A box-shaped shaft guard of 2 mm sheet, about 6 kg, swings on a single hinge knuckle at its lower front edge, and this part must lead the guard's load into that knuckle. From the guard's lower edge, the top's underside is 240 mm up, and the front and rear walls' inner faces are 244 mm apart, with 2 mm bend radii; the knuckle is 40 mm long, and its flat end face is 30 mm wide from the front wall and reaches 37 mm up, with the end of an 18 mm hinge pin in it, 15 mm behind the front wall and 8 mm below the edge. The drive shaft turns 123 mm behind the front wall and 117 mm up, and needs 55 mm of radius; a hand may push the rear wall with 100 N, metal dust is about, and 60 pieces are made a year.

The hand's 100 N, square on the rear wall at its upper edge, acts 250 mm from the hinge and the open guard's weight about 175 mm from it, together 25 + 10 = 35 N m. A strip of the 2 mm sheet as wide as the knuckle has a section modulus of only 27 mm³ and would see 1,300 N/mm², so it would fold.

I therefore laser cut an L-shaped rib from 6 mm S235 and weld it to the front wall, the top and the knuckle's end face. It is 28 mm wide, which gives 35,000 / 784 = 45 N/mm² just above the knuckle, without counting the sheet. The inner corner has a 20 mm radius.

The upright leg starts 4 mm above the guard's edge, 3 mm clear of the hinge pin, and still laps the knuckle by 33 mm. A 4 mm corner is cut off where the sheet bends, so that the rib lies flat on both walls. Both legs stay 95 mm from the shaft's axis. The rib is powder coated with the guard.

CAD program (build123d, mm):

```python
"""Guard rib. x = 0 is the knuckle's end face, y = 0 the drive shaft's axis and z = 0 the guard's lower edge."""

from build123d import *

X = Vector(1, 0, 0)
SHEET = 2  # all folded sheet; the inside bend radius is one thickness
QUENCH_R = 0.5
GUARD_HALF = 125
GUARD_Z = (1298, 1540)
GUARD_RIB_W, GUARD_RIB_T = 28, 6


def prism(sketch, way, reach, mode=Mode.ADD):
    extrude(sketch.moved(Location(way * min(reach))), amount=abs(reach[1] - reach[0]), dir=way, mode=mode)


def outline(plane, points, rounded=(), radius=QUENCH_R):
    with BuildSketch(plane) as sketch:
        Polygon(*points, align=None)
        if rounded:
            fillet([sketch.vertices().sort_by_distance(corner)[0] for corner in rounded], radius)
    return sketch.sketch


front, back, top, bend = SHEET - GUARD_HALF, GUARD_HALF - 3 * SHEET, GUARD_Z[1] - GUARD_Z[0] - SHEET, 2 * SHEET
knee = (front + GUARD_RIB_W, top - GUARD_RIB_W)
with BuildPart() as rib:  # carries the guard's weight, and a hand's push, into the knuckle
    prism(outline(Plane.YZ, [(front, bend), (knee[0], bend), knee, (back, knee[1]), (back, top), (front + bend, top), (front, top - bend)], [knee], 20), X, (0, GUARD_RIB_T))

result = rib.part
```
